The drive of a bench mixer is lifted by a light spring and guided by flat steel strips, 0.4 mm thick and 20 mm wide; this part rides on the drive and holds the moving ends of two strips, one above the other, with their facing sides 29 mm apart. The upper strip lies on the drive's 6 mm motor plate, which rests on this part, and the lower strip lies against its underside; each strip is held under a 2 mm clamp by two M4 screws 11 mm apart, and must be free to bend from 5 mm behind the screws' line. The lower strip is fitted on the bench and the motor plate later, from above, when nothing can be reached from below; a leaning hand loads the lower strip with 50 N lengthwise and the lower screw heads with up to 90 N upward, and 6,000 parts are needed a year.

The height follows from the strips: 29 mm less the 6 mm motor plate leaves 23 mm. Flat bar of 20 x 10 mm matches the strip's width and ends 5 mm behind the screws, where the strip must start to bend. So the part is simply sawn from bar.

The two strips are fitted at different times, so one long screw through everything would leave the lower strip loose on the bench. I drill two holes right through and tap them M4 from both ends, 9 mm deep. An M4 x 10 from below and an M4 x 16 from above each reach 7.6 mm into the thread, nearly twice their diameter.

Aluminium is strong enough: 50 N x 23 mm on a section of about 330 mm³ gives 3.5 MPa. It also keeps the part at 11 g, where steel would put 32 g on the spring.

The part in build123d (millimetres):

```python
"""Front block. Tapped at both ends; with the 6 mm motor plate on top it keeps the two strips 29 mm apart."""

from build123d import *

BLOCK = (20, 10)
BLOCK_H = 23
BLOCK_HOLES = [(-5.5, 0), (5.5, 0)]
BLOCK_THREAD = 9
UP = (Align.CENTER, Align.CENTER, Align.MIN)
TAP_DRILL = {3: 2.5, 4: 3.3, 5: 4.2}

with BuildPart() as block:
    Box(*BLOCK, BLOCK_H, align=UP)
    with Locations(BLOCK_HOLES):
        Hole(TAP_DRILL[4] / 2)
        with Locations((0, 0, 0), (0, 0, BLOCK_H - BLOCK_THREAD)):
            Cylinder(2, BLOCK_THREAD, align=UP, mode=Mode.SUBTRACT)

result = block.part
```
